Each cylinder has two position switches on a round steel rail, 7 mm thick, and each switch needs a carriage: 8,000 a year. Fitters slide it along, then fix it with a hexagon key so that it neither creeps nor turns.

Take the rail's centre as datum. The cylinder's tube, 29 mm in radius, has its axis 34 mm below, and the carriage sits tilted by 8 degrees about the rail. A sheet-metal switch holder, 1.2 mm thick, rests on a flat 9.5 mm above the datum and against a side face 6 mm out. One M4 x 6 screw fastens it from above, on the rail's centre line. The side opposite the holder is free for the key, and the tilt brings it nearer the tube. The carriage may be up to 18 mm long. The switch works by magnetism, and weld spatter falls on everything.

The section is the same all along, so it is extruded in 6061-T6, sawn to 16 mm, drilled and anodised. Aluminium doesn't disturb the magnet's field.

The section is a hook round the rail, open toward the tube, which lies only 5 mm from the rail's centre. Its mouth is about 5.5 mm wide, less than the 7 mm rail, so a loose carriage can slide but not fall off. The seat is 7.3 mm across.

Two M4 screws, 8.4 mm apart, enter from the free side and press the rail against the seat's far wall. Two points of pressure stop the carriage from slewing. They have about 5 mm of thread.

A third M4 hole, in the top, takes the holder's screw. That screw reaches 4.8 mm into the metal and ends 1.2 mm above the rail, so it can't lift the carriage.

The part in CadQuery (millimetres):

```python
"""Switch bracket."""

import math

import cadquery as cq

RAIL_D = 7
M4 = 4
BRACKET_L, BRACKET_TOP, BRACKET_SIDE, BRACKET_PLAY = 16, 9.5, 6, 0.3
CLAMP_FACE = 8.6
CLAMP_ANGLE = 7
CLAMP_PITCH = 8.4


def clamp_plane():
    """A plane through the rail's centre, with its Z pointing out along the clamp screws."""
    angle = math.radians(90 + CLAMP_ANGLE)
    return cq.Plane(origin=(0, 0, 0), xDir=(1, 0, 0), normal=(0, -math.sin(angle), math.cos(angle)))


def bracket_hook():
    """The extruded hook; its clamp screws draw the seat's far side against the rail."""
    clamp = clamp_plane()
    upper, lower = [clamp.toWorldCoords((0, t, CLAMP_FACE)) for t in (4.5, -3.6)]
    seat = clamp.toWorldCoords((0, 0, BRACKET_PLAY / 2))
    # a third number rounds that corner
    points = [(BRACKET_SIDE, BRACKET_TOP, 1.5), (-4.5, BRACKET_TOP, 1), (upper.y, upper.z, 1), (lower.y, lower.z, 0.5), (-2.4, -4.3, 0.5),
              (-2.4, 0), (2, -1.9), (BRACKET_SIDE, -1.9, 1)]
    hook = cq.Workplane("YZ").polyline([p[:2] for p in points]).close().extrude(BRACKET_L / 2, both=True)
    for u, v, radius in (p for p in points if len(p) == 3):
        hook = hook.edges(cq.selectors.NearestToPointSelector((0, u, v))).fillet(radius)
    rail = (
        cq.Workplane("YZ")
        .center(seat.y, seat.z)
        .circle((RAIL_D + BRACKET_PLAY) / 2)
        .extrude(BRACKET_L / 2, both=True)
    )
    return hook.cut(rail)


clamp_screws = (
    cq.Workplane(clamp_plane())
    .pushPoints([(-CLAMP_PITCH / 2, 0), (CLAMP_PITCH / 2, 0)])
    .circle(M4 / 2)
    .extrude(BRACKET_TOP + 1)
)
top_screw = cq.Workplane("XY").circle(M4 / 2).extrude(BRACKET_TOP + 1)

bracket = bracket_hook().cut(clamp_screws).cut(top_screw)

result = bracket
```
